The hub joins a motor's magnet ring to its shaft. It passes 0.67 N m at peak and turns at up to 3,870 rpm. Its inertia is felt 81 times over at the robot's joint, so keep it light.

Datum: the shaft's collar face, with plus toward the output.
- Shaft: knurled, 7.02 mm across, from 0 to +4.8.
- Back iron: a steel tube, 38.6 mm bore and 40.6 mm outside, front end at +1.2.
- Twenty magnets inside the tube, each 14.5° wide and 1.5 mm thick, front ends at −0.9. They must be evenly spaced; we have no jig for that.
- Stator: stands still inside the magnets, 35 mm across, front end at −1.2.
- Coil ends: up to −0.4, between radius 10.4 and 16.1 mm.
- Gear carrier: its rim is at +2.5 beyond radius 13.9 mm. Inside that, screw heads reach +2.7 outside radius 9 mm, and a plate lies at +5.2.

Twenty thousand a year.

Twenty magnets need twenty spacers, and a casting gives them free. The hub is die-cast in A380, then bore, seat and spigot are turned in one chucking so that the magnet ring runs true.

Between the magnets 3.5° stays open, 1.1 mm at radius 18 mm. Fingers 1.05 mm wide and 2 mm long fill it and set the spacing during bonding.

The disc is 1.5 mm thick, from +0.5 to +2.0. That leaves 0.9 mm to the coil ends and 0.5 mm to the carrier rim. Six spokes, 3 mm wide, replace a full disc to save inertia.

The rim carries a 38.56 mm spigot, which leaves 0.02 mm all round for the back iron's glue, and a shoulder that stops the tube at +1.2. The boss is 4.8 mm long with a 7.00 mm bore, pressed on the knurl, which takes 0.67 N m / 3.5 mm = 190 N.

The part in CadQuery (millimetres):

```python
"""Rotor hub. Heights count from the joint actuator's rear face: the datum, the shaft's collar face, is at z = 24.4, and +z points toward the output."""

import math
import cadquery as cq

LEAD_IN = 0.3               # chamfers of seats and spigots
POLES = 20
MAGNET_T = 1.5
MAGNET_ARC = 14.5
FINGER_W, FINGER_H, FINGER_R = 1.05, 2, 18  # the hub's fingers space the magnets
GLUE = 0.02
ROTOR_D = 40.6
IRON_BORE = 38.6
IRON_TOP = 25.6
HUB_Z, HUB_WEB_Z, HUB_TOP, HUB_BOSS_TOP = 23.5, 24.9, 26.4, 29.2
HUB_BOSS_D = 10.6
HUB_BOSS_Z = 24.4
HUB_BORE = 7
SPOKES, SPOKE_W, SPOKE_R0, SPOKE_R1 = 6, 3, 7.5, 16.8
CAST_STOCK = 0.3
CORE_DRAFT = 2


def lean(height, angle=CORE_DRAFT):
    return height * math.tan(math.radians(angle))


def level(z):
    return cq.Workplane("XY", origin=(0, 0, z))


def round_piece(*corners):
    """A round piece, from the corners (r, z) or (r, z, fillet) of its half section."""
    points = [c[:2] for c in corners]
    half = cq.Sketch().polygon(points + points[:1])
    for r, z, radius in (c for c in corners if len(c) == 3):
        half = half.reset().vertices(cq.selectors.NearestToPointSelector((r, z, 0))).fillet(radius)
    return cq.Workplane("XZ").placeSketch(half.reset()).revolve(360, (0, 0, 0), (0, 1, 0))


def spoke_windows():
    windows = cq.Sketch().circle(SPOKE_R1).circle(SPOKE_R0, mode="s")
    for i in range(SPOKES // 2):  # each bar makes two opposite spokes
        windows = windows.rect(2 * ROTOR_D, SPOKE_W, angle=i * 360 / SPOKES, mode="s")
    return windows.reset().vertices().fillet(1.5).reset()


def hub_casting():
    """As it leaves the die, with stock in the bore, under the boss and round the rim."""
    bore, boss, rim, inner = HUB_BORE / 2 - CAST_STOCK, HUB_BOSS_D / 2, ROTOR_D / 2 + CAST_STOCK, IRON_BORE / 2 - MAGNET_T
    low, spigot = HUB_BOSS_Z - CAST_STOCK, IRON_BORE / 2 + CAST_STOCK
    body = round_piece(
        (bore, low), (boss, low), (boss + 0.8, HUB_WEB_Z), (inner - 0.1, HUB_WEB_Z, 0.5), (inner, HUB_Z), (spigot, HUB_Z), (spigot + 0.1, IRON_TOP - CAST_STOCK),
        (rim, IRON_TOP - CAST_STOCK), (rim + 0.05, HUB_TOP), (boss, HUB_TOP, 0.5), (boss - lean(HUB_BOSS_TOP - HUB_TOP), HUB_BOSS_TOP),
        (bore - lean(HUB_BOSS_TOP - low), HUB_BOSS_TOP))
    windows = level(HUB_WEB_Z).placeSketch(spoke_windows()).extrude(HUB_TOP - HUB_WEB_Z, taper=3)
    finger_l = spigot - FINGER_R - 0.1
    fingers = (
        level(HUB_Z)
        .polarArray(FINGER_R + finger_l / 2, (MAGNET_ARC + 360 / POLES) / 2, 360, POLES)
        .rect(finger_l, FINGER_W)
        .extrude(-FINGER_H, taper=CORE_DRAFT)
    )
    return body.cut(windows).union(fingers)


spigot, far, tips = IRON_BORE / 2 - GLUE, ROTOR_D, HUB_Z - FINGER_H
bore_cut = round_piece(
    (0, HUB_Z), (HUB_BOSS_D / 2 + 1, HUB_Z), (HUB_BOSS_D / 2 + 1, HUB_BOSS_Z), (HUB_BORE / 2 + LEAD_IN, HUB_BOSS_Z),
    (HUB_BORE / 2, HUB_BOSS_Z + LEAD_IN), (HUB_BORE / 2, HUB_BOSS_TOP), (0, HUB_BOSS_TOP))
rim_cut = round_piece(
    (spigot - LEAD_IN, tips), (far, tips), (far, HUB_BOSS_TOP), (ROTOR_D / 2, HUB_BOSS_TOP), (ROTOR_D / 2, IRON_TOP),
    (spigot, IRON_TOP), (spigot, tips + LEAD_IN))

result = hub_casting().cut(bore_cut).cut(rim_cut)
```
